- Holds a drone's two battery sockets where the pilot can reach them, on one landing leg.
- Leg: a 20 mm round aluminium tube. Its axis is the datum, with z along it.
- Sockets: 30 x 14 mm in section and 24 mm long, parallel to the leg. Their centres are 24 and 42 mm from its axis, side by side across their 14 mm thickness.
- A stiff copper link, soldered behind the sockets, joins two of their poles and fixes that 18 mm spacing.
- Plugs go in and out by hand along the leg; allow 100 N on the outer one.
- The leg must not be weakened by holes here.
- Contacts carry 80 A in the hover and warm up; splash and dust outside.
- 3,000 a year.

Since the leg may not be drilled, the holder is a ring that slides on and is bonded. It is 24 mm long, as the sockets are, and 26 mm in outside diameter.

Two rectangular sleeves stand beside it in one block, with outer walls of about 2.5 mm. They leave 0.05 mm a side at their tight end, so the sockets are bonded square and at the 18 mm spacing of the link. Between them the wall is 3.4 to 3.9 mm.

A web about 3.7 mm thick joins block and ring over the full length. A pull of 100 N at the outer socket acts 28 mm from it: 2.8 N m over 3.7 x 24² / 6 = 355 mm³ is 8 MPa.

PA6-GF30 insulates and keeps its shape beside warm contacts. Every bore and wall runs along z with a slight taper, so a simple two-part mould makes it.

The model, in CadQuery:

```python
"""Plug holder. A ring bonded on the leg, with a sleeve for each battery socket."""

import math
import cadquery as cq

CORE_ANGLE = 0.6
CORE_DRAFT = math.tan(math.radians(CORE_ANGLE))
TUBE_PLAY = 0.3  # on the diameter, at the tight end of a moulded bore that slides on stock tube or extrusion
LEG_D = 20
FITTING_D = 26
PLUG_HOLDER_L = 24
AS150 = (30, 14, 24)
AS150_AT = [(0, 24), (0, 42)]

w, t = AS150[0] / 2 + 0.05, AS150[1] / 2 + 0.05
narrowing = CORE_DRAFT * PLUG_HOLDER_L

ring = cq.Workplane(obj=cq.Solid.makeCone(FITTING_D / 2, FITTING_D / 2 - narrowing, PLUG_HOLDER_L))
sleeve = (
    cq.Workplane("XY")
    .center(0, (AS150_AT[0][1] + AS150_AT[1][1]) / 2)
    .rect(2 * (w + 2.8), AS150_AT[1][1] - AS150_AT[0][1] + 2 * (t + 2.8))
    .extrude(PLUG_HOLDER_L, taper=CORE_ANGLE)
)
rib = (
    cq.Workplane("XY")
    .center(0, LEG_D / 2)
    .rect(4, AS150_AT[0][1] - t - LEG_D / 2, centered=(True, False))
    .extrude(PLUG_HOLDER_L, taper=CORE_ANGLE)
)

# The bores are snug at the top and widen downward
bore_r = (LEG_D + TUBE_PLAY) / 2
leg_bore = cq.Workplane(obj=cq.Solid.makeCone(bore_r + narrowing, bore_r, PLUG_HOLDER_L))
sockets = (
    cq.Workplane("XY")
    .pushPoints(AS150_AT)
    .rect(2 * (w + narrowing), 2 * (t + narrowing))
    .extrude(PLUG_HOLDER_L, taper=CORE_ANGLE)
)

result = ring.union(sleeve).union(rib).cut(leg_bore).cut(sockets)
```
